- Front end of a 2.3 kg swimming robot. It parts the water at 1.4 m/s and meets the pool wall first.
- Datum: joint face with the hull, on the axis; distances forward, y starboard, z up, in mm.
- Hull outline at the joint: ellipse 74 wide, 54 high.
- A spigot on the hull, 46 wide and 24 high with round ends, stands 3 forward.
- Two fittings on that spigot, at y ±11, have 17 mm flanges and reach 14 forward. One measures water pressure, the other lets gas out of the hull.
- The hull has M3 inserts at y ±20.5, z -13.5, 6 deep.
- It must come off with a hand key.
- Five a year, for chlorinated water.

The pressure sensor has to feel the water, so the nose floods instead of sealing. I print it in PA12 powder and seal it with epoxy. PA12 weighs about as much as water, so thick walls cost almost nothing afloat. I leave about 10 mm round the room, and the first 26 mm solid, for the knocks. Beside the screw recesses the wall thins to 3 mm, and to 1 mm where they pass the pocket.

The pocket at the back follows the hull's spigot with 0.3 mm a side and is 15 mm deep, 1 mm more than the fittings need. The spigot locates the nose, so the two M3 x 16 screws only hold it. Their heads sit 10 mm ahead of the joint, in recesses open to the front, which leaves 6 mm of thread for the inserts.

A 7 mm hole in each cheek runs through the screw recess into the room and floods it. A 2 mm hole at the top lets the air out; trapped air would lift the bow.

The model, in build123d:

```python
"""Nose. x runs aft from its tip, so the joint face lies at x = 70; y runs to starboard and z up from the axis."""

import math
from bisect import bisect
from build123d import *

LENGTH = 420
SKIN = [(0, 0, 0), (1, 5, 4), (4, 10, 8), (12, 16.5, 13), (30, 24.5, 19), (70, 37, 27), (120, 51.5, 32.5),
        (180, 70, 37), (205, 80, 38), (235, 86.5, 39), (265, 87, 39), (290, 87, 37.7), (305, 87, 35),
        (322, 87, 29), (335, 87, 21.5), (347, 87, 15.3), (363, 87, 10), (395, 87, 4.7), (LENGTH, 87, 1.6)]
SIDE = 70                 # depth of the air hole's cut, well past the skin
FIT = 0.3                 # a side, between a printed face and what it holds
LEAD_IN = 0.5
M3_CLEAR = 3.6
M3_HEAD_ROOM = 6.4
NOSE_END, NOSE_WALL = 70, 11
NOSE_SCREWS = [(s * 20.5, -13.5) for s in (-1, 1)]
NOSE_SCREW_SEAT = 60
FLOOD_X, FLOOD_D = 50, 7  # the flood hole in each cheek
AIR_HOLE_X, AIR_HOLE_D = 55, 2
SPIGOT_D, SPIGOT_H, FRONT_PORT_Y = 24, 3, 11
PORT_HEIGHT = 11
ON = (Align.CENTER, Align.CENTER, Align.MIN)
UNDER = (Align.CENTER, Align.CENTER, Align.MAX)
AFT = (1, 0, 0)
FORE = (-1, 0, 0)
UP = (0, 0, 1)
DOWN = (0, 0, -1)


def facing(way, x, y, z):
    """A place whose z points along way."""
    return Plane((x, y, z), x_dir=UP if way in (AFT, FORE) else AFT, z_dir=way).location


def skin(x):
    """Half width and half height at x, on curves through SKIN that never overshoot it."""
    k = min(max(bisect([row[0] for row in SKIN], x) - 1, 0), len(SKIN) - 2)
    step = SKIN[k + 1][0] - SKIN[k][0]
    t, sizes = (x - SKIN[k][0]) / step, []
    for i in (1, 2):
        rates = [(b[i] - a[i]) / (b[0] - a[0]) for a, b in zip(SKIN, SKIN[1:])]
        slopes = [rates[0], *(2 * p * q / (p + q) if p * q > 0 else 0 for p, q in zip(rates, rates[1:])), rates[-1]]
        sizes.append((1 + 2 * t) * (1 - t) ** 2 * SKIN[k][i] + t * (1 - t) ** 2 * step * slopes[k]
                     + t * t * (3 - 2 * t) * SKIN[k + 1][i] + t * t * (t - 1) * step * slopes[k + 1])
    return sizes


def spread(start, end, count):
    return [start + (end - start) * k / (count - 1) for k in range(count)]


def envelope(stations, wall=0):
    """The skin between the first and the last station, or the room that a wall leaves inside it."""
    with BuildPart() as body:
        for x in stations:
            with BuildSketch(Plane.YZ.offset(x)):
                Ellipse(*(size - wall * math.hypot(1, after - size) for size, after in zip(skin(x), skin(x + 1))))
        loft()
    return body.part


def holes(places, d, depth, lead_in=0):
    """Flat-bottomed holes that go into the face at each place."""
    with Locations(*places):
        Cylinder(d / 2, depth, align=UNDER, mode=Mode.SUBTRACT)
        if lead_in:
            Cone(d / 2, d / 2 + lead_in, lead_in, align=UNDER, mode=Mode.SUBTRACT)


NOSE_INSERTS = [facing(FORE, NOSE_END, y, z) for y, z in NOSE_SCREWS]

with BuildPart() as room:       # floods, so that the pressure sensor feels the water
    add(envelope(spread(26, NOSE_END - SPIGOT_H - PORT_HEIGHT, 6), NOSE_WALL))
    with Locations(*NOSE_INSERTS):
        Cylinder(M3_HEAD_ROOM / 2 + 2.5, NOSE_END, align=ON, mode=Mode.SUBTRACT)
with BuildPart() as nose:
    add(envelope([NOSE_END * t * t for t in spread(0.06, 1, 20)]))
    add(room.part, mode=Mode.SUBTRACT)
    with BuildSketch(Plane.YZ.offset(NOSE_END)):
        SlotCenterToCenter(2 * FRONT_PORT_Y, SPIGOT_D + 2 * FIT)
    extrude(amount=-SPIGOT_H - PORT_HEIGHT - 1, mode=Mode.SUBTRACT)
    chamfer(nose.faces().sort_by(Axis.X)[-1].inner_wires()[0].edges(), LEAD_IN)
    holes([facing(DOWN, AIR_HOLE_X, 0, 0)], AIR_HOLE_D, SIDE)       # lets the air out
    holes([facing(AFT, NOSE_END, y, z) for y, z in NOSE_SCREWS], M3_CLEAR, NOSE_END - NOSE_SCREW_SEAT)
    holes([facing(AFT, NOSE_SCREW_SEAT, y, z) for y, z in NOSE_SCREWS], M3_HEAD_ROOM, NOSE_SCREW_SEAT)
    for y, z in NOSE_SCREWS:    # the nose floods through the two recesses
        holes([Plane((FLOOD_X, 1.5 * y, 1.5 * z), z_dir=(0, y, z)).location], FLOOD_D, math.hypot(y, z))

result = nose.part
```
